Air is pumped out of a copper vessel through a small tube, which is then squeezed flat and cut off cold. This fitting joins the tube to the vessel's thin wall. Measure outward from the flat seat on the wall.

- The wall is 0.8 mm thick at the seat, with a 9 mm hole in a 12 mm flat.
- The tube is 6.35 mm outside. It is squeezed flat just beyond the fitting, and that must not strain its sealed joint. Allow at least 7 mm of free tube.
- Room: 2 mm outward, 14 mm inward.
- Both joints are helium-tight, made at 800 °C. High vacuum inside.

With only 2 mm of room outside, the free length of tube has to lie inside the vessel. The boss therefore reaches 10 mm inward and has a well from its outer face, 7.2 mm in diameter and 8 mm deep. The tube stands in it with about 0.4 mm of clearance all round and can flex as it is pinched. Below the well, a 6.4 mm bore grips the last 3.6 mm for the braze.

The shank is 8.94 mm, leaving 0.06 mm on diameter for filler in the wall's hole. A thin wall gives that joint little depth, so an 11.5 mm flange adds a flat ring of contact 1.25 mm wide. The flange is 1.6 mm thick with a 0.8 mm outer radius.

It is turned from oxygen-free copper bar, so it expands with the vessel and tube and adds no gas.

The part in build123d (millimetres):

```python
"""Tube boss."""

from build123d import *

EDGE = 0.3  # chamfer on turned edges
BRAZE_GAP = 0.06  # on the diameter, off the inner piece
BOSS_D, BOSS_H, BOSS_R = 11.5, 1.6, 0.8
BOSS_SHANK_D, BOSS_SHANK_L, BOSS_BORE = 9, 10, 6.4
WELL_D, WELL_L = 7.2, 8  # the tube stands free in this well, so pinching doesn't strain its braze
UP = (Align.CENTER, Align.CENTER, Align.MIN)
DOWN = (Align.CENTER, Align.CENTER, Align.MAX)


def rims(part, *places):
    """The round edges at these (diameter, height) places."""
    return [e for e in part.edges().filter_by(GeomType.CIRCLE) for d, z in places
            if abs(2 * e.radius - d) < 1e-3 and abs(e.arc_center.Z - z) < 1e-3]


shank = BOSS_SHANK_D - BRAZE_GAP
with BuildPart() as boss:
    Cylinder(BOSS_D / 2, BOSS_H, align=UP)
    fillet(rims(boss, (BOSS_D, BOSS_H)), BOSS_R)
    Cylinder(shank / 2, BOSS_SHANK_L, align=DOWN)
    with Locations((0, 0, BOSS_H)):
        CounterBoreHole(BOSS_BORE / 2, WELL_D / 2, WELL_L)
    chamfer(rims(boss, (shank, -BOSS_SHANK_L)), EDGE)

result = boss.part
```
